On a probe positioner's arm, this part lets the needle holder swing aside and helps to insulate it from the earthed arm.

- Datum: the vertical swivel axis, at the top of a nylon washer, 9 mm across and 0.8 mm thick, that this part turns on.
- The arm's round steel end, 5 mm in radius about a point 1.2 mm in front of the swivel axis, lies under the washer and is 7.8 mm high.
- An M3 screw from below pulls on a headed brass insert, 4 mm across and 6.3 mm long with a 5.5 mm rim, with 290 N.
- The arm's fixed nose stands 6.4 mm behind the axis, level with this part. Swing: at least 90° from the working position.
- The holder's mount pitches about a horizontal axis 13 mm below the datum, against a face 14.5 mm out. An M2.5 cap screw clamps it through a brass sleeve 4.83 mm across with a 5.5 mm rim.
- Signal 200 V; wiped with isopropanol; 500 a year.

PEI insulates well and withstands isopropanol. At 500 a year it is milled, then polished.

The part is an angle, 10 mm wide. Its jaw is 7.5 mm thick and ends in a 5 mm radius round the swivel axis, so it turns past the arm's nose with 1.4 mm to spare. The hanging leg starts 8 mm out. The arm's round end reaches 1.2 + 5 = 6.2 mm from the axis, so the leg clears it by 1.8 mm at the closest, when it points straight ahead.

No thread is cut in the plastic. The M3 insert goes in from above, and its rim spreads the pull over π/4·(5.5² − 4²) = 11 mm², which is 26 MPa. The pitch screw's sleeve is pressed into a 4.8 mm hole through the 6.5 mm leg. Both rims lie in recesses 0.5 mm deep and stand slightly proud. At the pitch joint brass thus meets brass, and the plastic cannot creep.

From the pitch hole to the washer the surface path is 10.6 + 3.5 = 14.1 mm. The resistance is still to be tested.

CAD program (OpenSCAD, mm):

```openscad
// Swivel insulator.

$fn = 96;

SEAT_D = 4.8;
INSERT_D = 4;
BRIM_D = 5.5;
BRIM_T = 0.6;
PROUD = 0.1;
AMBER_W = 10;
JAW_T = 7.5;
HANG_X = 8;
HANG_T = 6.5;
HANG_H = 18.2;
JOINT_Z = -13;
eps = 0.01;

// Through hole with a counterbore for the brim, down from the origin
module insert_hole(d, depth) {
    translate([0, 0, -depth - eps])
        cylinder(d = d, h = depth + 2 * eps);
    translate([0, 0, -(BRIM_T - PROUD)])
        cylinder(d = BRIM_D + 0.1, h = BRIM_T - PROUD + eps);
}

module swivel() {
    difference() {
        union() {
            linear_extrude(JAW_T) {
                circle(d = AMBER_W);
                translate([0, -AMBER_W / 2])
                    square([HANG_X + HANG_T, AMBER_W]);
            }
            translate([HANG_X, -AMBER_W / 2, -HANG_H])
                cube([HANG_T, AMBER_W, HANG_H + JAW_T]);
        }
        translate([0, 0, JAW_T])
            insert_hole(INSERT_D, JAW_T);
        translate([HANG_X + HANG_T, 0, JOINT_Z])
            rotate([90, 0, 90])
                insert_hole(SEAT_D, HANG_T);
    }
}

swivel();
```
